Two toothed racks move a gripper's fingers, and one pinion between them sits on a small motor. The part wanted holds that motor in the housing with the pinion exactly midway. Datum: motor axis; x forward, y across; z = 0 at the housing's seats, which face down.

- Motor above: 16 mm pilot, 1.2 mm high; three M3 threads on a 28 mm circle, one straight behind the axis
- Housing: two 2.5 mm dowels at (-5.5, ±52), M3 threads at (-5.5, ±44)
- Inner walls at y = ±65 and, beyond y = ±29, at x = -10; the middle is open behind
- Finger slides pass at z = -3, from y = ±21.5 outward; a guide rail starts at x = 24, its blocks at x = 18.5 from y = ±11 outward
- Motor torque up to 0.27 N m
- Racks 4.5 mm either side of the axis, their tops at z = -7.4 where they cross the middle; little backlash allowed
- Motor must come out for service and return to the same place
- 300 a year, dry indoor use

Position matters more than strength here: 0.27 N m is little, but a pinion off the middle binds in one rack and rattles in the other. The motor's pilot therefore sits in a reamed 16 mm hole, and the dowels set the plate. One dowel has a round hole. The other has a short slot that points at the first, so it stops rotation without fighting small errors in their distance.

The slides pass 3 mm below the seats. A 2.5 mm plate of 5052 leaves 0.5 mm, which is why the two housing screws are countersunk from below. The motor's screws may have raised heads, because they lie within 15 mm of the middle, where the slides never come and the racks pass 4.9 mm below the plate.

The shape is a strip 17.7 x 112 mm with a 37 mm disc round the motor. It is flat, so the laser cuts it in one pass, and only the locating holes and the countersinks are finished afterwards.

The part in CadQuery (millimetres):

```python
"""Gripper motor plate. The motor's axis stands at x = 44, y = 0; z = 0 is the upper face, which lies against the housing's seats."""

import cadquery as cq

SHEET = 2.5
WALL = 3
SEAM = 0.3
EDGE_BREAK = 0.3
CLEAR = {2: 2.4, 2.5: 2.9, 3: 3.4, 4: 4.5, 5: 5.5, 6: 6.6}
SLOT_PLAY, SLOT_TRAVEL = 0.03, 1  # the second dowel of a pair stands in a slot that points at the first
SUNK_HEAD = 2.24
SMALL_MOTOR = {"pilot": 16, "circle": 28, "screws": 3, "thread": 3}
BOX_BACK = 31
GRIP_MOTOR_X = 44
GRIP_PLATE_SCREWS, GRIP_PLATE_DOWELS, GRIP_DOWEL = [(38.5, s * 44) for s in (-1, 1)], [(38.5, s * 52) for s in (-1, 1)], (2.5, 6)

# Two dowels, in a hole and a slot, and the reamed pilot set the pinion midway between the racks
y = GRIP_PLATE_DOWELS[1][1] + 4
x0, x1 = BOX_BACK + WALL + SEAM, GRIP_MOTOR_X + 8
plate = (
    cq.Workplane("XY")
    .moveTo((x0 + x1) / 2, 0)
    .rect(x1 - x0, 2 * y)
    .extrude(-SHEET)
    .edges("|Z")
    .fillet(WALL)
    .moveTo(GRIP_MOTOR_X, 0)
    .circle((SMALL_MOTOR["circle"] + 9) / 2)
    .extrude(-SHEET)
    .pushPoints([(GRIP_MOTOR_X, 0)])
    .hole(SMALL_MOTOR["pilot"])
    .pushPoints(GRIP_PLATE_DOWELS[:1])
    .hole(GRIP_DOWEL[0])
    .center(GRIP_MOTOR_X, 0)
    .polarArray(SMALL_MOTOR["circle"] / 2, 180 / SMALL_MOTOR["screws"], 360, SMALL_MOTOR["screws"])
    .hole(CLEAR[SMALL_MOTOR["thread"]])
)

# The slot for the second dowel, with its lead-in: it keeps the piece from turning about the first
w = GRIP_DOWEL[0] + SLOT_PLAY
slot_x, slot_y = GRIP_PLATE_DOWELS[1]
slot = (
    cq.Workplane("XY")
    .pushPoints([(slot_x, slot_y)])
    .slot2D(SLOT_TRAVEL + w, w, 90)
    .extrude(-SHEET)
)
plate = (
    plate.cut(slot)
    .faces(">Z")
    .edges(cq.selectors.BoxSelector((slot_x - 2, slot_y - 2.5, -1), (slot_x + 2, slot_y + 2.5, 1)))
    .chamfer(EDGE_BREAK)
)

# Countersunk screws from below
below = cq.Workplane(cq.Plane(origin=(0, 0, -SHEET), xDir=(1, 0, 0), normal=(0, 0, -1)))
plate = (
    plate.copyWorkplane(below)
    .pushPoints([(px, -py) for px, py in GRIP_PLATE_SCREWS])
    .cskHole(CLEAR[3], SUNK_HEAD * 3, 90)
)

result = plate
```
